Front panel for the deepest drawer of a tool cabinet. Sizes run down from the top of the drawer's pull and back from the face plane.

- It sits between posts 495 mm apart; the bottom rail begins 230 mm down.
- The pull, 487 mm long, slides on sideways. Its slot is 1.4 to 2.8 mm down and runs from 8.2 to 18 mm back, open downward between 13 and 18 mm. A lip hangs behind the 18 mm plane. Two 4 mm rivets hold it, 223.5 mm either side of centre, 9.5 mm down.
- The pull's grip plate ends 34 mm down, its rear face 4 mm back. Fingers must get in below it and up behind it.
- The drawer box's front wall stands 18 mm back, from 36 mm down. The box's underside is 213.8 mm down.
- A 200 N tug on the pull must reach the box.

Fingers decide the section. The upper part lies against the drawer box, 17.2 mm back, and steps out to the face plane 66 mm down. That leaves a 32 mm opening below the grip and 13 mm behind it. The same wall overlaps the box by 30 mm, where it is spot welded, so a tug goes directly into the box.

At the top, a flange 9 mm long turns forward, 1.7 mm down, with 0.3 mm of play above and below in the pull's slot. Two 4.3 mm holes take the rivets.

Below the step the panel is a shallow box: side flaps and bottom fold back 18 mm and stiffen the face. The bottom turns up behind and ends in a 12 mm ledge, welded under the drawer.

The panel is 490 mm wide and ends 226 mm down, which leaves gaps of 2.5 mm at the sides and 4 mm below. It is 0.8 mm DC01, laser cut, folded on the brake and powder coated.

The part in FreeCAD (millimetres):

```python
"""Deep front."""

import FreeCAD as App
import Part
from FreeCAD import Vector

T = 0.8
HAT_FLANGE = 12
FRONT_W, FRONT_T, RECESS = 490, 18, 66
DEEP = 226
TRAY_RISE = 13
PULL_L = 487
PULL_H = 34
PULL_TOP = 5
PULL_WALL, PULL_PLAY, PULL_FLANGE = 1.4, 0.3, 9
PULL_RIVETS = [(end * (PULL_L / 2 - 20), -9.5) for end in (1, -1)]  # at its ends, away from the fingers
RIVET_HOLE = 4.3


def folded(corners, normal, t=T):
    """Section of folded sheet that lies left of a line with square corners."""
    ways = [(b - a).normalize() for a, b in zip(corners, corners[1:])]
    left = [normal.cross(way) * t for way in ways]
    far = [p + a + b for p, a, b in zip(corners, [Vector()] + left, left + [Vector()])]
    outline = corners + far[::-1]
    square = (len(corners) - 1, len(corners))  # the cut end of the sheet

    edges = []
    last = outline[0]
    for i in range(1, len(outline) - 1):
        corner = outline[i]
        if i in square:
            edges.append(Part.LineSegment(last, corner).toShape())
            last = corner
            continue
        into = (corner - outline[i - 1]).normalize()
        out = (outline[i + 1] - corner).normalize()
        radius = 2 * t if into.cross(out).dot(normal) > 0 else t  # outside or inside of the bend
        start, end = corner - into * radius, corner + out * radius
        middle = start + out * radius + (into - out).normalize() * radius
        edges.append(Part.LineSegment(last, start).toShape())
        edges.append(Part.Arc(start, middle, end).toShape())
        last = end
    edges.append(Part.LineSegment(last, outline[-1]).toShape())
    edges.append(Part.LineSegment(outline[-1], outline[0]).toShape())
    return Part.Face(Part.Wire(edges))


def make_front(front):
    """Face, finger recess and the flange for the pull; the origin is level with the top of the pull."""
    x, top = FRONT_W / 2, -PULL_WALL - PULL_PLAY
    shelf = TRAY_RISE - 2 * T - front  # laps under the tray

    section = [(FRONT_T - T, -PULL_TOP - 1), (FRONT_T - T, -RECESS), (0, -RECESS), (0, -front),
               (FRONT_T, -front), (FRONT_T, shelf), (FRONT_T + HAT_FLANGE, shelf)]
    half = x - 2 * T
    panel = folded([Vector(-half, y, z) for y, z in section], Vector(1, 0, 0)).extrude(Vector(2 * half, 0, 0))

    flange = [(FRONT_T, -PULL_H), (FRONT_T, top), (FRONT_T - PULL_FLANGE, top)]
    half = PULL_L / 2 - 1
    lip = folded([Vector(-half, y, z) for y, z in flange], Vector(1, 0, 0)).extrude(Vector(2 * half, 0, 0))
    panel = panel.fuse(lip)

    back = Part.makeBox(FRONT_W, T, RECESS - PULL_TOP - 1 - T, Vector(-x, FRONT_T - T, T - RECESS))
    panel = panel.fuse(back)

    bottom = 2 * T - front
    flaps = folded(
        [Vector(-x, FRONT_T, bottom), Vector(-x, 0, bottom), Vector(x, 0, bottom), Vector(x, FRONT_T, bottom)],
        Vector(0, 0, 1),
    ).extrude(Vector(0, 0, front - RECESS - 4 * T))
    panel = panel.fuse(flaps)

    for rivet_x, rivet_z in PULL_RIVETS:
        rivet = Part.makeCylinder(RIVET_HOLE / 2, 3 * T, Vector(rivet_x, FRONT_T + T, rivet_z), Vector(0, -1, 0))
        panel = panel.cut(rivet)
    return panel.removeSplitter()


result = make_front(DEEP)
Part.show(result)
```
